A telescopic fork carries 500 kg to 1,350 mm on either side, and this is its middle stage, which moves 675 mm; 240 a year. Datum is its centre, at roller height. Rollers, 32 mm across and 14 wide, sit at ±80 and ±610 along both neighbours: the fixed base inside, with faces at ±44.5 and rollers out to ±59.1, and the top slide outside, with faces at ±83.5 and rollers in to ±68.9. End rollers leave and re-enter at each stroke. Parts of the top slide pass 27 mm above datum, from 10 to 46 mm on either side of the centre line; between them its underside is at 42. A toothed rack, 25 wide, hangs below on M8 screws at ±100, ±300 and ±500. Chain rollers 56 across, 3 above datum and 610 from the middle, stand beside it, one at each end on opposite sides: they are 12 wide, at (610, 19) and (-610, -19). Two M8 stop screws sit at (133, 36) and (-133, -36). The air is dusty.

Four roller tracks must stay parallel under load, so I mill the slide from one bar, 1,300 x 165 x 50. Steel 42CrMo4 takes induction hardening, which the tracks need: at full reach the outer base rollers press with 6.3 kN each, 0.5 of it from the slides' own weight (24 kg for the top slide, 34 kg for this one with its rack).

The bar becomes a channel with an 8 mm web on top. Each side wall has a track inside and one outside, 32.3 high for 32 mm rollers, with 8.6 mm of steel between them.

The moment peaks over the outer base roller: 4.9 kN x (1,350 - 610) = 3.63 kN m, and the slides' own weight adds 0.24, which makes 3.87 kN m. With 27,400 mm³ at the lower edge, that is 141 MPa.

Each track opens by 1.5 mm above and below over its last 20 mm, so returning rollers don't strike an edge. These mouths are milled right through the side walls, so the steel between the tracks stops 25 mm short of each end. Slots 75 mm long in the web's ends let the chain rollers through. The top lies at 25, under the parts that pass at 27. The rack screws' button heads, 14 across, reach 29.4, but lie 3 mm to the side of those parts.

CAD program (build123d, mm):

```python
"""Middle slide. One bar with four hardened raceways: the base's rollers run inside, the top slide's outside. z = 0 is the rollers' height."""

from build123d import *

STAGE_STROKE = 690  # each fork stage: 675 of work and 15 in reserve
CLEAR = {3: 3.4, 4: 4.5, 5: 5.5, 6: 6.6, 8: 9, 10: 11, 12: 13.5, 16: 17.5, 20: 22}
CAP_HEAD = {3: (5.5, 2.5), 4: (7, 3), 5: (8.5, 4), 6: (10, 5), 8: (13, 6), 10: (16, 8)}  # head, key
FORK_L = 1300
TOP_W = 180
TOP_WALL = 6.5
MIDDLE_W, MIDDLE_H, MIDDLE_WEB, MIDDLE_PLAY = 165, 50, 8, 1
ROLLER_D = 32
ROLLER_W = 14
ROLLER_COLLAR = 0.6
RACE_PLAY = 0.6
RACE_SLACK = 0.15
MOUTH_L, MOUTH_RISE, MOUTH_R = 20, 1.5, 5  # the raceways' lead-in; a loaded slide's end roller hangs 0.6 low
BASE_GAP = 65
BASE_T = 12
BASE_FACE = BASE_GAP / 2 + BASE_T
RACE_DEPTH = ROLLER_COLLAR + ROLLER_W + RACE_PLAY
RACE_H = ROLLER_D + 2 * RACE_SLACK
RACK_W = 25
RACK_SCREW_X = [-500, -300, -100, 100, 300, 500]
PULLEY_SLOT_L, PULLEY_SLOT_W = 75, 14
TOP_STOP_Y = 36
STOP_PLAY = 0.2
CLEAT_L = 72
CLEAT_X = 600
TOP_STOP_X = STAGE_STROKE - CLEAT_X + CLEAT_L / 2 + CAP_HEAD[8][0] / 2 + STOP_PLAY
RIGHT = (1, 0, 0)
SIDES = (-1, 1)


def flat(x=0, y=0, z=0, turn=0):
    return Location((x, y, z), (0, 0, turn))


def drill(d, depth, places):
    """Holes that enter at each place and run against its z."""
    with Locations(*places):
        Cylinder(d / 2, depth, align=(Align.CENTER, Align.CENTER, Align.MAX), mode=Mode.SUBTRACT)


def block(x0, x1, y0, y1, z0, z1, mode=Mode.ADD):
    with Locations((min(x0, x1), min(y0, y1), min(z0, z1))):
        Box(abs(x1 - x0), abs(y1 - y0), abs(z1 - z0), align=Align.MIN, mode=mode)


CHANNEL_HALF, INNER_RACE, OUTER_RACE = BASE_FACE + MIDDLE_PLAY, BASE_FACE + RACE_DEPTH, TOP_W / 2 - TOP_WALL - RACE_DEPTH
PULLEY_SLOT_Y = RACK_W / 2 + PULLEY_SLOT_W / 2

end, top = FORK_L / 2, MIDDLE_H / 2
with BuildPart() as slide:
    Box(FORK_L, MIDDLE_W, MIDDLE_H)
    block(-end, end, -CHANNEL_HALF, CHANNEL_HALF, -top, top - MIDDLE_WEB, Mode.SUBTRACT)
    block(-end, end, -INNER_RACE, INNER_RACE, -RACE_H / 2, RACE_H / 2, Mode.SUBTRACT)
    for s in SIDES:
        block(-end, end, s * OUTER_RACE, s * MIDDLE_W, -RACE_H / 2, RACE_H / 2, Mode.SUBTRACT)
    with BuildSketch(*[Plane((0, s * CHANNEL_HALF, 0), x_dir=RIGHT, z_dir=(0, s, 0)) for s in SIDES]) as mouths:
        flank = [(end - MOUTH_L - MOUTH_R, RACE_H / 2), (end - MOUTH_L, RACE_H / 2), (end + MOUTH_L, RACE_H / 2 + 2 * MOUTH_RISE)]
        with PolarLocations(0, 2):
            Polygon(*[(x, -z) for x, z in flank], *flank[::-1], align=None)
        fillet([v for v in mouths.vertices() if abs(v.X) < end - MOUTH_L - 1], MOUTH_R - 0.01)
    extrude(amount=MIDDLE_W / 2, mode=Mode.SUBTRACT)
    with BuildSketch(Plane.XY.offset(top)):
        with Locations(*[(s * end, s * PULLEY_SLOT_Y) for s in SIDES]):
            SlotOverall(2 * PULLEY_SLOT_L, PULLEY_SLOT_W)
    extrude(amount=-MIDDLE_WEB, mode=Mode.SUBTRACT)
    drill(CLEAR[8], MIDDLE_WEB, [flat(x, 0, top) for x in RACK_SCREW_X])
    drill(8, MIDDLE_WEB, [flat(s * TOP_STOP_X, s * TOP_STOP_Y, top) for s in SIDES])

result = slide.part
```
